A delivery robot backs off its charging dock many times a day. On the dock, a row of sprung pins presses on a bare metal landing on the robot's front panel, and the charging current passes through it.

- Current: 7.5 A at 29.2 V.
- The pins need a landing at least 60 mm wide and 8 mm high.
- The panel can take a flat seat up to 84 mm wide, 1.8 mm behind its outer face at the middle. The landing must not lie below that face, which curves back to both sides at a radius of 636 mm.
- Two holes in the seat, 52 mm apart and centred on the landing, take M3 studs. A cable lug goes on one stud behind the panel.
- A sensor opening begins 9.8 mm from the landing's centre line.
- The surface must stay conductive in indoor air and under wiping.
- Two per robot, 2,000 a year.

Brass conducts well, and a nickel plating keeps the face from tarnishing under the pins. The bar is laser-cut from 2 mm sheet, which puts it 0.2 mm proud of the panel's face at the middle.

It is 76 mm long and 12 mm high. That leaves 6 mm beyond the required landing at each end for docking error, and almost 4 mm between its edge and the sensor opening. The ends are full half rounds, so no corner catches a cloth. But the panel curves back 1.1 mm by there, which leaves the ends 1.3 mm proud, and a square edge there would still catch a cloth or scratch a hand. So the outer edge is broken by 0.3 mm all round before the bar is plated. Both faces have the break, so either can be turned outward, and a flat of 75.4 × 11.4 mm is left for the pins.

Two 3 mm holes, 52 mm apart, take pressed-in M3 studs. Beside a hole the section is still almost 9 × 2 = 18 mm², so 7.5 A gives 0.4 A/mm² and hardly warms it.

CAD program (CadQuery, mm):

```python
"""Contact."""

import cadquery as cq

CONTACT_L = 76
CONTACT_W = 12
CONTACT_T = 2
CONTACT_STUDS = 52
EDGE_BREAK = 0.3  # chamfer round the outline, cut before plating

flat = (
    cq.Workplane("XY")
    .slot2D(CONTACT_L, CONTACT_W)
    .extrude(CONTACT_T)
    # Both faces, so that either can be turned outward
    .faces("|Z")
    .edges()
    .chamfer(EDGE_BREAK)
    .faces(">Z")
    .workplane(origin=(0, 0, 0))
    .rarray(CONTACT_STUDS, 1, 2, 1)
    .hole(3)
)

result = flat
```
